Bare conductors from 4 to 13 mm in diameter have to be gripped by one loose piece, without swapping parts. It presses the conductor against the flat underside of a tinned copper terminal on an outdoor 100 A fuse cutout.

The flat is 40 mm wide and 28 mm long. An M8 stud stands square on it, midway across its width and 12 mm from its outer end. The conductor runs lengthwise, beside the stud. A nut, a spring washer and a flat washer 16 mm across pull the piece up. The flat washer must stay square to the stud whatever conductor is fitted, or the stud will bend.

On the inner side, porcelain stands 15 mm from the stud's axis. The conductor may pull with 100 N. Expect rain, ice and −40 to +40 °C. We need 20,000 a year.

One groove cannot suit both 4 and 13 mm, so the clamp has two, each 11.5 mm from the stud. One is 7 mm deep with a 7.5 mm radius and takes conductors above 7.3 mm. The other is 3 mm deep with a 4 mm radius and takes the thinner ones.

The clamp rocks on the far edge of the terminal. A 13 mm conductor lifts its side by 13 − 7 = 6 mm over 31.5 mm, which is 11°. Two features allow that. The stud's hole is a slot, 9 × 14 mm, long in the direction of rocking. At 11° its ends, 17 mm high, still leave the 8 mm stud 14 cos 11° − 17 sin 11° − 8 = 2.5 mm of play. The back is a crown of 20 mm radius, which rolls under the washer and leaves it square.

It is 44 mm wide, 25 long and 18 high, and its ends slope in toward the back. Investment casting gives grooves, crown and slot together, with nothing left to machine. Brass does not rust, and its tin matches the terminal's.

The clamp owes its height to its weakest place, where the deep groove cuts 3 mm into the slot. With 10 N·m on the nut, the stud pulls with 10 / (0.2 × 0.008) = 6,250 N. A 13 mm conductor takes two thirds of that, 6 mm from the slot's end, which makes 25 N·m. In a clamp 13 mm high, the metal left there would be 6.2 mm high, with a section modulus of about 90 mm³, so it would see some 280 MPa, and cast brass yields at about 120. At 18 mm, the metal there is 11.2 mm high. That gives about 300 mm³ and less than 90 MPa. The nut then ends 32 mm down the stud at most, and the stud stands 35 mm out of the flat. The fitting instructions must limit the nut to 10 N·m.

The model, in CadQuery:

```python
"""Conductor clamp, drawn with its back up.

The grooved face, at Z = 0, goes against the terminal's underside. Z is the stud's axis, and X runs along the conductor."""

import math

import cadquery as cq

SQUARE_HOLE = 9
CLAMP_L, CLAMP_W, CLAMP_H, CLAMP_SLOT, CLAMP_CROWN = 25, 44, 18, 14, 20  # it rocks on its far lip, its crown keeps the washer square, and its height makes up for the deep groove
GROOVE_Y, GROOVES = 11.5, ((7.5, 7), (4, 3))  # radius and depth, for conductors of 7.3 to 14.6 and of 3.3 to 7.3

shoulder = CLAMP_H - 2
slope = CLAMP_H - 7  # from here up, the ends slope in
crown_y = math.sqrt(CLAMP_CROWN**2 - (CLAMP_CROWN - 2) ** 2)  # where the crown meets the shoulders

clamp = (
    cq.Workplane("YZ")
    .moveTo(-CLAMP_W / 2, 0)
    .lineTo(CLAMP_W / 2, 0)
    .lineTo(CLAMP_W / 2, shoulder - 6)
    .tangentArcPoint((CLAMP_W / 2 - 6, shoulder), relative=False)
    .lineTo(crown_y, shoulder)
    .threePointArc((0, CLAMP_H), (-crown_y, shoulder))
    .lineTo(-CLAMP_W / 2 + 6, shoulder)
    .tangentArcPoint((-CLAMP_W / 2, shoulder - 6), relative=False)
    .close()
    .extrude(CLAMP_L / 2, both=True)
)
for side, (radius, deep) in zip((1, -1), GROOVES):
    groove = (
        cq.Workplane("YZ")
        .center(side * GROOVE_Y, deep - radius)
        .circle(radius)
        .extrude(CLAMP_L, both=True)
    )
    clamp = clamp.cut(groove)

side = (
    cq.Workplane("XZ")
    .polyline([(-CLAMP_L / 2, 0), (CLAMP_L / 2, 0), (CLAMP_L / 2, slope), (8, CLAMP_H + 1), (-8, CLAMP_H + 1), (-CLAMP_L / 2, slope)])
    .close()
    .extrude(CLAMP_W, both=True)
    .edges("|Y")
    .filter(lambda e: abs(e.Center().z - slope) < 0.01)
    .fillet(2)
)
clamp = clamp.intersect(side)

slot = (
    cq.Workplane("XY")
    .rect(SQUARE_HOLE, CLAMP_SLOT)
    .extrude(CLAMP_H + 1)
    .edges("|Z")
    .fillet(1)
)
result = clamp.cut(slot)
```
